Bare copper plates at up to 50 V lie along both flanks of a helicopter's battery, close to its aluminium skin, and each flank needs lasting insulation: 300 pieces a year. Measured from the pack's middle and its underside, the plates reach from 8 to 56 mm in height; only at the ends, beyond x = ±264, do they rise to 60 mm, and there they reach to x = ±283. The end caps' tongues slant from x = 252 at 3.5 mm height to 287.5 at 50 mm, then rise straight, at both ends. The pack's spine starts at 63 mm. Nylon posts 4.5 mm across stand at x = ±234.15, at 5.5 and 58.5 mm height. On one flank, seen from outside, two thin sensor leads climb over the top edge 102.4 mm to the right and 76 mm to the left of the middle. Between plates and skin there are 2.7 mm, to be shared with a foam pad. The pack is sealed and vibrates.

A sharp weld or a dent in the skin could work through a soft foil, so I choose a hard film: flame-retardant polycarbonate, 0.5 mm thick, which leaves 2.2 mm for the foam. A flatbed knife cutter suits 300 pieces a year and needs no tool. A laser would char the polycarbonate's edges, and soot conducts, which won't do against bare copper.

The sheet is 570 mm long and 59.4 mm high. Its lower corners are cut off along the caps' tongues, about 0.7 mm clear of them, and it still covers the flat of every plate. The top edge stops just under the spine.

Round the four posts I cut notches 5 mm wide that are open to the nearest edge. Two more notches, 3 mm wide, let the sensor leads over the top edge without being pinched.

The outline is the same at both ends, so one shape serves both flanks, turned half round. On the flank without sensors the two small notches stay empty; they lie above the plates there.

The model, in CadQuery:

```python
"""Side liner."""

import math
import cadquery as cq

CELL_D = 21.3
CELL_PITCH = 22.3
CELL_Z = 105.8
SPINE_EDGE_Z = 156.4
SIDE_LINER_T = 0.5
SIDE_SCREWS = [(a * 10.5 * CELL_PITCH, z) for a in (-1, 1) for z in (98.5, 151.5)]
TAB_X = 283.5
TERMINAL_Z = 146
TAP_X = [CELL_PITCH * (2 * k - 11.5) for k in range(11)]


def cos(degrees):
    return math.cos(math.radians(degrees))


def both_sides(points):
    """Half an outline, followed by its mirror image in the first coordinate."""
    return [*points, *((-p[0], *p[1:]) for p in reversed(points) if p[0])]


CELL_TOP = CELL_Z + 2 * CELL_PITCH * cos(30) + CELL_D / 2 + 0.1


def make_side_liner():
    """A hard film between the skin and all plates of one side, out to the folds of the end plates.
    The pack's underside lies at z = 93, and the plates touch the face at y = 0. Drawn as it lies on the flank without sensors."""
    liner = (
        cq.Workplane("XZ")
        .polyline(both_sides([(251, 96.5), (TAB_X + 1.5, 141), (TAB_X + 1.5, SPINE_EDGE_Z - 0.5)]))
        .close()
        .extrude(-SIDE_LINER_T)
    )
    screw_slots = (
        cq.Workplane("XZ")
        .pushPoints([(x, z - math.copysign(3.75, TERMINAL_Z - z)) for x, z in SIDE_SCREWS])
        .rect(5, 12.5)
        .extrude(-SIDE_LINER_T)
        .edges("|Y")
        .fillet(2.4)
    )
    # notches for the thermistors' leads
    lead_notches = (
        cq.Workplane("XZ")
        .pushPoints([(s * (x - 6), CELL_TOP - 0.25) for x, s in THERMISTORS])
        .rect(3, 8.5)
        .extrude(-SIDE_LINER_T)
        .edges("|Y")
        .fillet(1.4)
    )
    return liner.cut(screw_slots).cut(lead_notches)


THERMISTORS = [(TAP_X[k] + 8, -1) for k in (4, 8)]  # on two bus plates, as (x, side)

result = make_side_liner()
```
